Each rear wheel of a tracked robot is a pair of discs, one either side of the frame, running on the inside of a rubber belt. Design the disc, 80 a year.

The belt's inner face is 100 mm from the axle's centre. Measure across from the disc's inner face: the belt's guide lugs pass 2 mm inboard of it, the frame plate is 6 mm inboard, and the belt's edge is 22 mm outboard.

A bought-in bearing arrangement sits in an aluminium hub. Its barrel is 38.08 mm in diameter and 12 mm long, starting at the disc's inner face. Then comes a flange, 66 mm in diameter and 7 thick, tapped M5 in four places on a 54 mm circle. Shoulder screws enter from inboard: shoulder 7 × 8 mm, head 11 × 2.7.

A landing loads one disc with 1.2 kN. Skid turns pull up to 150 N on one screw. Mud, stones, sun.

The disc rolls on rubber in mud, so it wants a material that doesn't rust and sheds dirt. HDPE does, and 80 a year can be turned from slices of rod without a mould. The rod must be black: natural HDPE turns brittle in the sun, and carbon black prevents that.

It is 200 mm in diameter and 20 mm thick, which stays inside the belt's edge, with 1.5 mm chamfers on the rim. The 38 mm bore is a light press on the hub. In a landing it bears 1,200 / (38 × 12) = 2.6 MPa.

The hub's flange lies in a 66.6 mm recess, 8 mm deep, which leaves a 12 mm seat. From the inner face, 12 mm counterbores go 4 mm deep, so the screw heads sit 1.3 mm below the surface, clear of the lugs. Exactly 8 mm of plastic remains under each head, the length of the shoulder. The screws therefore tighten on metal, and creep in the plastic can't loosen them. The 7.4 mm holes allow for heat.

Under one head, 150 N on 52 mm² is 2.9 MPa.

CAD program (OpenSCAD, mm):

```openscad
// Rear wheel.

$fn = 360;

REAR_D = 200;
DISC_T = 20;
DISC_FLANGE_D = 66;
DISC_RECESS = 1;
DISC_BORE = 38;
DISC_SEAT = 12;
// four screws, sunk in the disc's hidden face
DISC_PCD = 54;
DISC_HOLE = 7.4;
DISC_SINK_D = 12;
DISC_SINK = 4;

recess = DISC_FLANGE_D + 0.6;
rim_chamfer = 1.5;
bore_chamfer = 0.5;
seat_chamfer = 0.8;
eps = 0.01;

module bolt_circle(diameter, count = 4, start = 45) {
    for (k = [0 : count - 1])
        rotate([0, 0, start + k * 360 / count])
            translate([diameter / 2, 0, 0])
                children();
}

module disc_blank() {
    rotate_extrude()
        polygon([
            [DISC_BORE / 2 + bore_chamfer, 0],
            [REAR_D / 2 - rim_chamfer, 0],
            [REAR_D / 2, rim_chamfer],
            [REAR_D / 2, DISC_T - rim_chamfer],
            [REAR_D / 2 - rim_chamfer, DISC_T],
            [recess / 2 + DISC_RECESS, DISC_T],
            [recess / 2, DISC_T - DISC_RECESS],
            [recess / 2, DISC_SEAT],
            [DISC_BORE / 2 + seat_chamfer, DISC_SEAT],
            [DISC_BORE / 2, DISC_SEAT - seat_chamfer],
            [DISC_BORE / 2, bore_chamfer]
        ]);
}

module disc() {
    difference() {
        disc_blank();
        bolt_circle(DISC_PCD) {
            translate([0, 0, -eps])
                cylinder(d = DISC_HOLE, h = DISC_T + 2 * eps, $fn = 96);
            translate([0, 0, -eps])
                cylinder(d = DISC_SINK_D, h = DISC_SINK + eps, $fn = 96);
        }
    }
}

disc();
```
